A spacer is needed between the floor of a thin plastic hood and the metal clamp above it, at the one screw that holds the hood from below.

- The clamp's underside is flat and 24 mm wide, with an M5 thread 12 mm deep.
- The hood's inner face lies 17 mm below the clamp at the screw, and slopes by 3° across the clamp's width.
- The hood is 3 mm thick and has a 10.5 mm hole in line with the thread.
- The spacer stays in the hood when it is taken off.
- The screw is an M5 × 12 cap screw with an 8.5 mm head. Its head should not stand out of the hood.
- It carries a share of a hood of about 1 kg, and occasional knocks.
- Each system has two hoods with one such place each: 120 a year.

The spacer is a small cup. The screw goes in through the hood, and its head lands on a 4 mm floor at the clamp end. That leaves 8 mm of thread in the metal and keeps the head deep inside the hood. The thin hood itself is never squeezed.

The foot is 16 mm across, so it sits wholly on the 24 mm clamp. From there the cup widens to 22 mm at the hood, where it needs area for adhesive: the ring round the 10.5 mm bore gives about 290 mm². Its end is cut to the hood's 3° slope, less a thin film of adhesive.

The bore matches the hole in the hood, so head and key pass straight through. I print it in PA12: the sloped end costs nothing extra, and 120 a year would not repay a mould.

The part in FreeCAD (millimetres):

```python
"""Hood boss floor.

z = 0 is the clamp's underside, and z points down, to the hood. x points outward along the X-ray tube that the hood covers.
"""

import math
import FreeCAD as App
import Part
from FreeCAD import Vector

WALL = 3  # covers
CLEAR = {3: 3.4, 4: 4.5, 5: 5.5, 6: 6.6, 8: 9, 10: 11, 12: 13.5, 16: 17.5}  # ISO 273 clearance holes


def half_section(corners):
    """The face that is revolved about z, from (radius, height) corners."""
    points = [Vector(r, 0, z) for r, z in corners]
    return Part.Face(Part.makePolygon(points + points[:1]))


def cutter(corners):
    return half_section(corners).revolve(Vector(0, 0, 0), Vector(0, 0, 1), 360)


BOND = 0.04
BOSS_FLOOR, BOSS_BORE, BOSS_R = 4, 10.5, 11  # the cup's floor, its bore, and its radius at the hood
FOCUS = (50, -190)  # x and z of the tube's axis
SADDLE_Y = 76
CAP_DEEP = 88
HOOD_Z, HOOD_DRAFT = (-302, -3), 3


def hood_height(x):
    """The height at x of the hood's drafted inner face, above the clamp's underside."""
    draft = math.radians(HOOD_DRAFT)
    off = (WALL + BOND) / math.cos(draft) + (SADDLE_Y + x) * math.tan(draft)
    return FOCUS[1] - CAP_DEEP - (HOOD_Z[0] + off)


most = 120
reach = 2 * BOSS_R

boss = cutter([(CLEAR[5] / 2, 0), (8, 0), (BOSS_R, 14), (BOSS_R, most), (BOSS_BORE / 2, most), (BOSS_BORE / 2, BOSS_FLOOR), (CLEAR[5] / 2, BOSS_FLOOR)])

# the room inside the hood, up to its drafted face
inside = Part.Face(Part.makePolygon([
    Vector(-reach, -reach, -1),
    Vector(reach, -reach, -1),
    Vector(reach, -reach, hood_height(reach)),
    Vector(-reach, -reach, hood_height(-reach)),
    Vector(-reach, -reach, -1),
])).extrude(Vector(0, 2 * reach, 0))

result = boss.common(inside)
Part.show(result)
```
